Air pushes this rotor through 90 degrees in a chamber 29 mm in diameter and 18 mm long, and it delivers up to 1.0 N m. Measured from the chamber's middle, it runs in two 6 mm bearings whose inner faces lie at ±13.5 mm, with inner rings 7.2 mm across. O-rings of 7.5 × 1.5 mm seal it just inside them in 10.4 mm bores, each kept off its bearing by a back-up ring 0.8 mm thick with an 8 mm bore. Its front end reaches 38 mm, with a coupling flat 10 mm long and 0.5 mm deep; its rear end reaches 26 mm and turns a lever by a like flat 7 mm long; both face the vane's way. Rubber moulded round the vane will seal it. A fixed seal 1.6 mm wide rubs the hub at 10.4 mm diameter, from 90 to 180 degrees away from the vane. Allow for 1.05 MPa on one side and 24.5 N across the front flat; 20,000 a year.

A separate vane would need a key in a very small hub, so blade and shaft are one forging in 304 stainless. Turning, milling and grinding finish it.

The blade is 3.4 mm thick. At proof pressure its root carries 1.05 × 18 × 10.3² / 2 = 1,003 N mm, which is 47 MPa on the 11 mm of full thickness. It stops about 1.2 mm short of the walls to leave room for rubber, and its edges are bevelled to a 1.2 mm rim that backs the lips. A 3 mm cross hole keys the rubber.

The hub's core is 8.4 mm, but opposite the blade a bare track rises to 10.4 mm over 210 degrees. That starts 75 degrees from the blade, so the fixed seal never runs off it.

Each O-ring step begins with a cone at 7.1 mm. That slips into the ring's 7.5 mm bore, and its end touches only the bearing's inner ring.

CAD program (CadQuery, mm):

```python
"""Vane shaft."""

import math
import cadquery as cq

FRONT_L = 18.5
REAR_L = 16
BOSS_H = 1.5
EDGE = 0.3
BEARING_Z = 13.5
JOURNAL_PLAY = 0.01
END_FLOAT = 0.1  # of the shaft between its bearings, so that the body bolts put no load on them
SHAFT_D, SHAFT_OUT, FLAT_L, FLAT_DEPTH = 6, 18, 10, 0.5  # 6 g6, with a flat for a coupling's set screw
STUB_L, STUB_FLAT_L = 10, 7
STEP_D, STEP_LEAD, STEP_LEAD_L = 7.8, 0.35, 1  # the O-ring's step, whose 19 degree cone starts inside the ring's bore
HUB_D, HUB_L = 8.4, 21
TRACK_D, TRACK_L, TRACK_ARC, TRACK_DRAFT = 10.4, 16, 210, 20  # the hub's bare steel side, on which the fixed seal runs
CENTRE_D, CENTRE_ANGLE = 1.8, 60  # centre holes for turning and grinding
BLADE_R, BLADE_L, BLADE_T, BLADE_CORNER, BLADE_ROOT, FORGE_DRAFT = 13.2, 15.6, 3.4, 1.5, 1, 7
BLADE_RIM_T, BLADE_BEVEL = 1.2, 2.3  # the rim backs the lips, 1.2 from the walls
KEY_HOLE_D, KEY_HOLE_R = 3, 9  # keys the rubber to the blade
JOURNAL_D = SHAFT_D - JOURNAL_PLAY
TIP_Z, STUB_Z = FRONT_L + BOSS_H + SHAFT_OUT, -REAR_L - STUB_L
FLAT_X = SHAFT_D / 2 - FLAT_DEPTH
CENTRE_H = CENTRE_D / 2 / math.tan(math.radians(CENTRE_ANGLE / 2))
SHOULDER_Z = BEARING_Z - END_FLOAT / 2


def polar(radius, angle):
    return radius * math.cos(math.radians(angle)), radius * math.sin(math.radians(angle))


def journal(end):
    """One end of the shaft, from its tip at that z to the hub."""
    return [(JOURNAL_D / 2 - EDGE, end), (JOURNAL_D / 2, end - EDGE), (JOURNAL_D / 2, SHOULDER_Z), (STEP_D / 2 - STEP_LEAD, SHOULDER_Z),
            (STEP_D / 2, SHOULDER_Z - STEP_LEAD_L), (STEP_D / 2, HUB_L / 2), (HUB_D / 2, HUB_L / 2)]


def behind(corners):
    """The same corners mirrored about z = 0, the chamber's middle."""
    return [(r, -z) for r, z in corners]


def plate(radius, length, corner):
    """One layer of the vane in the XZ plane, from the axis out along -x."""
    return cq.Sketch().push([(-radius / 2, 0)]).rect(radius, length).reset().vertices("<X").fillet(corner).reset()


def bevelled_plate(thickness, rim_t, rim, face):
    """The two sloping sides of a layer of the vane: from the rim's outline and thickness up to the face's."""
    side = (
        cq.Workplane("XZ")
        .placeSketch(rim.moved(cq.Location((0, 0, rim_t / 2))), face.moved(cq.Location((0, 0, thickness / 2))))
        .loft(ruled=True)
    )
    return side, side.mirror("XZ")


def track():
    """The hub's raised side, opposite the blade, ended by two drafted flanks."""
    x, y = polar(TRACK_D / 2, TRACK_ARC / 2)
    lean = math.tan(math.radians(TRACK_DRAFT))
    flanks = (
        cq.Workplane("XY")
        .polyline([(x - y * lean, 0), (x + y * lean, -2 * y), (TRACK_D, -2 * y), (TRACK_D, 2 * y), (x + y * lean, 2 * y)])
        .close()
        .extrude(HUB_L, both=True)
    )
    return cq.Workplane("XY").cylinder(TRACK_L, TRACK_D / 2).intersect(flanks)


def blade():
    """The steel blade and the hub that it grows from, as forged."""
    lean = BLADE_RIM_T / 2 * math.tan(math.radians(FORGE_DRAFT))
    rim = plate(BLADE_R - lean, BLADE_L - 2 * lean, BLADE_CORNER - lean)
    face = plate(BLADE_R - BLADE_BEVEL, BLADE_L - 2 * BLADE_BEVEL, BLADE_CORNER)
    front, back = bevelled_plate(BLADE_T, BLADE_RIM_T, rim, face)
    return (
        cq.Workplane("XZ")
        .placeSketch(plate(BLADE_R, BLADE_L, BLADE_CORNER))
        .extrude(BLADE_RIM_T / 2, both=True, taper=FORGE_DRAFT)
        .union(front)
        .union(back)
        .union(cq.Workplane("XY").cylinder(HUB_L, HUB_D / 2))
        .edges("|Z")
        .edges(cq.selectors.BoxSelector((-HUB_D / 2, -HUB_D / 2, -0.1), (-1, HUB_D / 2, 0.1)))
        .fillet(BLADE_ROOT)
    )


def make_vane_shaft():
    long_end, stub = ([(0, end - CENTRE_H), (CENTRE_D / 2, end), *journal(end)] for end in (TIP_Z, -STUB_Z))
    turned = cq.Workplane("XZ").polyline([*long_end, *behind(stub)[::-1]]).close().revolve()
    key_hole = cq.Workplane("XZ").moveTo(-KEY_HOLE_R, 0).circle(KEY_HOLE_D / 2).extrude(BLADE_T, both=True)
    shaft = blade().union(track()).union(turned).cut(key_hole)
    for start, length in ((TIP_Z - FLAT_L, FLAT_L), (STUB_Z, STUB_FLAT_L)):
        flat = cq.Workplane("XY", origin=(-FLAT_X - SHAFT_D, 0, start)).box(SHAFT_D, SHAFT_D, length, centered=(False, True, False))
        shaft = shaft.cut(flat)
    return shaft


result = make_vane_shaft()
```
